- Leads the cables of a ball launcher from its cabinet up to the aiming unit, in plain view.
- Heights from the seat in the cabinet, which is the datum:
  - cabinet: round seat for 18 mm, shoulder at 0, support up to 47 mm; one M3 screw enters from the side at 24 mm and may not stand into the bore
  - aiming unit: socket of 18.6 mm bore from 489 mm, narrowing to 18.2 mm at its shoulder at 506 mm
- Inside run cables of 5, 3, 2.4 and 2.4 mm. They are threaded with plugs fitted, one at a time; the largest plug is 13.8 × 4.5 mm.
- Side force at the top: up to 16 N, from the aiming drive.
- Indoor use, touched when the machine is moved.
- 3,000 pieces a year.

The plug decides the bore. Its diagonal is √(13.8² + 4.5²) = 14.5 mm, so an 18 mm tube can have a wall of 1.7 mm at most. I take drawn 18 × 1.5 mm tube with a 15 mm bore.

That wall still holds three turns of an M3 thread. The screw only keeps the tube from lifting or turning, so no insert or nut has to fit inside, where it would catch the cables.

Bending is small. 16 N at the top, 458 mm above the cabinet's support, gives 7,330 N mm, and on a section modulus of 296 mm³ that is 25 MPa, about a tenth of what 6061-T6 bears.

The tube is sawn, drilled and tapped once at 24 mm, and anodised, since it is seen and handled. Before anodising, both ends and the tapped hole are deburred, inside too, or they would cut the cables as these are threaded. Steel would need plating inside and out and would weigh three times as much.

The length leaves end play. The two shoulders are 506 mm apart, and a tube of that same length, sawn slightly long, would prop up the aiming unit. So the tube is sawn to 505 ± 0.5 mm, which leaves 0.5 to 1.5 mm free, with the hole 24 mm from the foot. About 16 mm still stands in the socket.

CAD program (CadQuery, mm):

```python
"""Cable tube."""

import cadquery as cq

CABLE_TUBE_D = 18
TUBE_WALL = 1.5
TUBE_FOOT = 298
CABLE_TUBE_FEET = [322]
CABLE_TUBE_TOP = 804  # the shoulder in the aiming unit
END_PLAY = 1  # the tube is sawn to 505 +/- 0.5

d = CABLE_TUBE_D
top = CABLE_TUBE_TOP - END_PLAY

pipe = (
    cq.Workplane("XY")
    .circle(d / 2)
    .circle(d / 2 - TUBE_WALL)
    .extrude(top - TUBE_FOOT)
)
holes = (
    cq.Workplane("YZ")
    .pushPoints([(0, z - TUBE_FOOT) for z in CABLE_TUBE_FEET])
    .circle(3 / 2)
    .extrude(d)
)
pipe = pipe.cut(holes)  # M3; deburred inside and out, like both ends

result = pipe
```
